- In the near side of a welding robot's wrist, one ring has to hold a small reducer in the wrist and carry the bearing on which the wrist bends.
- Datum: the wrist's middle plane, distances outward along the bend axis.
- Wrist: recess Ø94, floor at 49, with a Ø80 hole through it; six M3 threads on Ø88.
- Reducer: body Ø56, flange seat at 68, six M4 clearance holes on Ø65.
- Bearing: 75 × 95 × 10, from 58 to 68. Its outer ring floats in the forearm; nothing else keeps the inner ring in place.
- The forearm's inner face is at 58. The ring is fitted from outside through its Ø95 bore.
- Reducer torque up to 22 N·m; 0 to 40 °C outside, warmer in work.
- 300 a year.

Only the press fit keeps the bearing on, so it must last from a cold morning to a warm shift. I make the journal Ø75.02. In aluminium, 20 °C of cooling would take 75 × 0.000011 × 20 = 0.017 mm of that 0.02. C45 grows with the bearing, so the grip stays.

It is a stepped ring, turned so that journal, pilot and bore come from one chucking and run true to each other. The flange is Ø93.94: it centres in the wrist's recess and still passes the forearm's Ø95 bore. It is 5 thick, so the 3 mm heads of the M3 screws end at 57, 1 mm short of the forearm. A Ø80 shoulder stops the bearing at 58.

The bore is Ø56 right through for the reducer's body. Six M4 threads, 12 deep, go into the 9.5 mm wall beside it, with about 2.5 mm of steel left on the thinner side.

The model, in build123d:

```python
"""Bearing carrier."""

import math
from typing import NamedTuple
from build123d import *

WAYS = {"+X": (1, 0, 0), "-X": (-1, 0, 0), "+Y": (0, 1, 0), "-Y": (0, -1, 0), "+Z": (0, 0, 1), "-Z": (0, 0, -1)}
PITCH = {3: 0.5, 4: 0.7, 5: 0.8, 6: 1.0, 8: 1.25, 10: 1.5, 12: 1.75, 14: 2.0, 16: 2.0}
TAP_DRILL = {3: 2.5, 4: 3.3, 5: 4.2, 6: 5.0, 8: 6.8, 10: 8.5, 12: 10.2, 14: 12.0, 16: 14.0}
CLEAR = {3: 3.4, 4: 4.5, 5: 5.5, 6: 6.6, 8: 9, 10: 11, 12: 13.5, 14: 15.5}
CENTRE = (0, 0)
STOCK = 3  # on the machined faces of castings
JOURNAL = 0.02  # a bearing's journal is so much over size, m5; its outer ring slides in H7
RUN = 0.06  # play of the flange in the wrist's recess, across the diameter
LEAD = 0.5  # lead-in chamfer
DRILL_POINT, REAM_SPARE = 140, 0.5  # a reamed hole is drilled so much deeper


class Faced(NamedTuple):
    """A flat, cut at level over a rectangle."""
    name: str
    way: str
    level: float
    spots: list
    length: float
    width: float
    cutter: float = 63


class Flanked(NamedTuple):
    """A flat that faces up, cut from "-Y" or "+Y" with the side of an end mill; a spot is the middle of its edge."""
    name: str
    way: str
    level: float
    spots: list
    length: float
    depth: float

    @property
    def up(self):
        """Whether the piece's top lies toward the set-up's +y or its -y."""
        return -WAYS[self.way][1]


class BackFaced(NamedTuple):
    """A seat on the far side of a flange, cut by a disc that reaches round the rim; a spot is the middle of the disc."""
    name: str
    way: str
    level: float
    spots: list
    d: float
    width: float


class Pocket(NamedTuple):
    name: str
    way: str
    level: float
    spots: list
    length: float
    width: float
    radius: float
    depth: float


class Drilled(NamedTuple):
    """kind: "drill", "flat" (a counterbore or spot face) or "ream"."""
    name: str
    way: str
    level: float
    spots: list
    d: float
    depth: float
    kind: str = "drill"


class Tapped(NamedTuple):
    name: str
    way: str
    level: float
    spots: list
    m: int
    depth: float

    @property
    def drill_depth(self):
        return self.depth + 2.5 * PITCH[self.m]


def polar(r, angle, centre=CENTRE):
    return centre[0] + r * math.cos(math.radians(angle)), centre[1] + r * math.sin(math.radians(angle))


def ring(pcd, count, start=0, centre=CENTRE):
    return [polar(pcd / 2, start + k * 360 / count, centre) for k in range(count)]


def point(way, level, spot):
    return Vector({"X": (level, *spot), "Y": (spot[0], level, spot[1]), "Z": (*spot, level)}[way[1]])


def plane(way, level=0, spot=CENTRE):
    return Plane(point(way, level, spot), (0, 1, 0) if way[1] == "X" else (1, 0, 0), WAYS[way])


def place(way, level, spot=CENTRE, turn=0):
    return plane(way, level, spot).location * Rot(0, 0, turn)


class Wave(NamedTuple):
    """A strain-wave unit with an input shaft: output face at z = 0, shaft toward +z."""
    output: float
    body: float
    nose: float
    flange_d: float
    flange: tuple
    case_holes: list
    output_holes: list
    output_m: int
    shaft: float
    shoulder: float


def box_corners(x0, x1, y0, y1, r):
    return [(x0, y0, r), (x1, y0, r), (x1, y1, r), (x0, y1, r)]


def centred(length, width, r, centre=CENTRE):
    return box_corners(centre[0] - length / 2, centre[0] + length / 2, centre[1] - width / 2, centre[1] + width / 2, r)


WORLD = Location()
WAVE_6 = Wave(30, 56, 3, 73, (23, 29), ring(65, 6, 30), ring(21, 6), 4, 8, 38)
WRIST_BEARING = (75, 95, 10)
CHEEK_IN = 58
OUTPUT_6 = 45
CARRIER_SEAT = 49
CARRIER_FLANGE = (94, 5)
CARRIER_SCREWS = ring(88, 6, 30)
CARRIER_END = OUTPUT_6 + WAVE_6.flange[0]
CARRIER_JOURNAL_R, CARRIER_SHOULDER_R, CARRIER_TOP = (WRIST_BEARING[0] + JOURNAL) / 2, 40, CARRIER_SEAT + CARRIER_FLANGE[1]
CARRIER = [(WAVE_6.body / 2, CARRIER_SEAT, LEAD), ((CARRIER_FLANGE[0] - RUN) / 2, CARRIER_SEAT, LEAD), ((CARRIER_FLANGE[0] - RUN) / 2, CARRIER_TOP, 0.3),
           (CARRIER_SHOULDER_R, CARRIER_TOP), (CARRIER_SHOULDER_R, CHEEK_IN, 0.3), (CARRIER_JOURNAL_R, CHEEK_IN), (CARRIER_JOURNAL_R, CARRIER_END, LEAD),
           (WAVE_6.body / 2, CARRIER_END, LEAD)]
CARRIER_CUTS = [
    Drilled("screw holes", "+Z", CARRIER_TOP, CARRIER_SCREWS, CLEAR[3], CARRIER_FLANGE[1] + 0.2),
    Tapped("reducer screws", "+Z", CARRIER_END, WAVE_6.case_holes, 4, 12),
]


def corner_points(corners):
    """For each corner (x, y, size): where it begins, its middle (None if sharp) and where it ends. A size is a radius."""
    out = []
    for k, (x, y, r) in enumerate(corners):
        here = Vector(x, y)
        back, on = ((Vector(*corners[i % len(corners)][:2]) - here).normalized() for i in (k - 1, k + 1))
        half = math.radians(back.get_angle(on)) / 2
        middle = here + (back + on).normalized() * (r / math.sin(half) - r) if r else None
        out.append((here + back * (r / math.tan(half)), middle, here + on * (r / math.tan(half))))
    return out


def closed(turns):
    edges = []
    for (start, middle, end), (following, _, _) in zip(turns, turns[1:] + turns[:1]):
        if middle is not None:
            edges.append(Edge.make_three_point_arc(start, middle, end))
        if (following - end).length > 1e-6:
            edges.append(Edge.make_line(end, following))
    return Wire(edges)


def polygon(corners, on=Plane.XY):
    """A sketch through corners (x, y, radius), anticlockwise."""
    return on * Face(closed(corner_points(corners)))


def cut_corners(profile):
    """The points of a turned profile (r, z) or (r, z, chamfer)."""
    out = []
    for k, (r, z, *size) in enumerate(profile):
        here = Vector(r, z)
        ways = [(Vector(*profile[i % len(profile)][:2]) - here).normalized() for i in (k - 1, k + 1)]
        out += [(here + way * size[0], 0) for way in ways] if size and size[0] > 0 else [(here, -size[0] if size else 0)]
    return [(p.X, p.Y, radius) for p, radius in out]


def half_section(profile):
    """The sketch to revolve about z; a third number is a chamfer or, if negative, a fillet."""
    return polygon(cut_corners(profile), Plane.XZ)


def round_body(profile, at=WORLD):
    return at * Solid.revolve(half_section(profile), 360, Axis.Z)


def rod(d, start, end, spot=CENTRE, way="+Z"):
    return Solid.make_cylinder(d / 2, end - start, plane(way, start, spot))


def block(x0, x1, y0, y1, z0, z1):
    return Solid.make_box(x1 - x0, y1 - y0, z1 - z0, Plane(origin=(x0, y0, z0)))


def removed(cut):
    """What a feature takes away, about its spot."""
    tip = lambda d: d / 2 / math.tan(math.radians(DRILL_POINT / 2))
    if isinstance(cut, Faced):
        return Solid.extrude(polygon(centred(cut.length, cut.width, cut.cutter / 2)), (0, 0, STOCK + 1))
    if isinstance(cut, Pocket):
        return Solid.extrude(polygon(centred(cut.length, cut.width, cut.radius), Plane.XY.offset(-cut.depth)), (0, 0, cut.depth + 1))
    if isinstance(cut, Flanked):
        return block(-cut.length / 2, cut.length / 2, *sorted((0, cut.up * (STOCK + 2))), -cut.depth, 1)
    if isinstance(cut, BackFaced):
        return rod(cut.d, -cut.width, 0)
    if isinstance(cut, Tapped):
        r, core = cut.m / 2, TAP_DRILL[cut.m] / 2
        return round_body([(0, 1), (0, -cut.drill_depth - tip(2 * core)), (core, -cut.drill_depth), (core, -cut.depth), (r, -cut.depth), (r, 1)])
    r = cut.d / 2
    if isinstance(cut, Drilled):
        if cut.kind == "ream":
            drilled = cut.depth + REAM_SPARE
            return round_body([(0, 1), (0, -drilled - tip(cut.d - 0.2)), (r - 0.1, -drilled), (r - 0.1, -cut.depth), (r, -cut.depth), (r, 1)])
        return round_body([(0, 1), (0, -cut.depth - (cut.kind == "drill") * tip(cut.d)), (r, -cut.depth), (r, 1)])
    c, inner = cut.lead, cut.inner / 2
    if inner:
        return round_body([*([(inner - c - 1, 1), (inner, -c)] if c else [(inner, 1)]), (inner, -cut.depth), (r, -cut.depth), (r, 1)])
    return round_body([(0, 1), (0, -cut.depth), (r, -cut.depth), *([(r, -c), (r + c, 0), (r + c, 1)] if c else [(r, 1)])])


def machine(cuts, frame=WORLD):
    """Takes the features out of the part that is being built; slanted ones have a frame of their own."""
    add([frame * place(cut.way, cut.level, spot) * tool for cut in cuts for tool in [removed(cut)] for spot in cut.spots], mode=Mode.SUBTRACT)


profile = CARRIER
cuts = CARRIER_CUTS

with BuildPart() as piece:
    revolve(half_section(profile), Axis.Z)
    if cuts:
        machine(cuts)

result = piece.part
```
